Design the hub that carries the inboard bearing of a rover's wheel and joins it to the wheel's disc. The datum is the disc's seat face, a recess 258 mm across that faces outboard. Inboard of it the disc is 11 mm thick, with a 208 mm bore and eight 9 mm holes on a 232 mm circle, through which M8 screws come from inboard. Between their heads and the disc lies a ring, 5 mm thick there, whose 208 mm bore centres on the hub too. The bearing's cup is 100 mm across and 18 mm wide, and its back stands 30 mm outboard of the datum. An 80 × 100 × 10 mm shaft seal sits from 8 mm inboard to 2 mm outboard. The cup brings up to 7 kN radially and, with its preload, 11 kN axially, which pushes the hub outboard, off the disc. The joint must keep meltwater out at −40 °C. Four are made a year.

The axial load pulls the hub away from its seat, so the screws carry it: 11 kN over eight M8 is 1.4 kN each. A 12 mm flange gives them 12 mm of thread.

The hub is turned from 6061 in two chuckings, then tapped on the mill. One bore of 99.94 mm takes both the seal and the cup, so they run true to each other. The cup is a 0.06 mm press fit and backs on a shoulder that narrows to 88 mm. A cone joins the flange to the boss round the cup, which leaves 12 mm of wall where the boss is thinnest.

The pilot is 207.8 mm across, 0.2 mm less than the disc's bore, so the hub goes in by hand and still centres. It stands 2 mm out of the disc's inboard face, to centre the ring. An O-ring groove lies in the seat face outside the screws. The threads run through the flange and open into the wheel, so their screws need sealant.

The part in CadQuery (millimetres):

```python
"""Inner hub. Z is the wheel's axis and runs outboard; the disc's seat face, the brief's datum, is at z = 31."""

import cadquery as cq

BEAD_IN = 20
HUB_PILOT = 208
HUB_SCREW_R = 116
HUB_SCREWS = 8
HUB_D = 256
HUB_SEAT = 31
HUB_PLAY = 0.2  # of the pilot in the disc's bore, across the diameter
INNER_CUP_Z = 61
INNER_SEAL = (123.5, 2, 2.7, 1.5)
CUP_SEAT = {32203: 39.96, 30208: 79.96, 30211: 99.94}  # press fits for the cups of the taper roller bearings


def make_inner_hub():
    edge = 0.5  # lead-in chamfer of the square outer corners
    bottom = BEAD_IN - 2
    top = HUB_SEAT + 12
    pilot_r = (HUB_PILOT - HUB_PLAY) / 2
    hub_r = HUB_D / 2
    cup_r = CUP_SEAT[30211] / 2

    # Half section: up the outside, then down the inside
    section = [
        (pilot_r - edge, bottom),
        (pilot_r, bottom + edge),
        (pilot_r, HUB_SEAT),
        (hub_r - edge, HUB_SEAT),
        (hub_r, HUB_SEAT + edge),
        (hub_r, top - edge),
        (hub_r - edge, top),
        (92, top),
        (62, 56),
        (62, 66 - edge),
        (62 - edge, 66),
        (44 + edge, 66),
        (44, 66 - edge),
        (44, INNER_CUP_Z + edge),
        (44 + edge, INNER_CUP_Z),
        (cup_r, INNER_CUP_Z),
        (cup_r, 23 + edge),
        (cup_r + edge, 23),
        (66, 23),
        (96, bottom),
    ]
    hub = cq.Workplane("XZ").polyline(section).close().revolve(360, (0, 0, 0), (0, 1, 0))

    # Threaded through holes, M8
    screws = (
        cq.Workplane("XY", origin=(0, 0, bottom))
        .polarArray(HUB_SCREW_R, 0, 360, HUB_SCREWS)
        .circle(8 / 2)
        .extrude(50)
    )

    # Seal groove in the seat face
    r, _, wide, deep = INNER_SEAL
    groove = (
        cq.Workplane("XY", origin=(0, 0, HUB_SEAT))
        .circle(r + wide / 2)
        .circle(r - wide / 2)
        .extrude(deep)
    )
    return hub.cut(screws).cut(groove)


result = make_inner_hub()
```
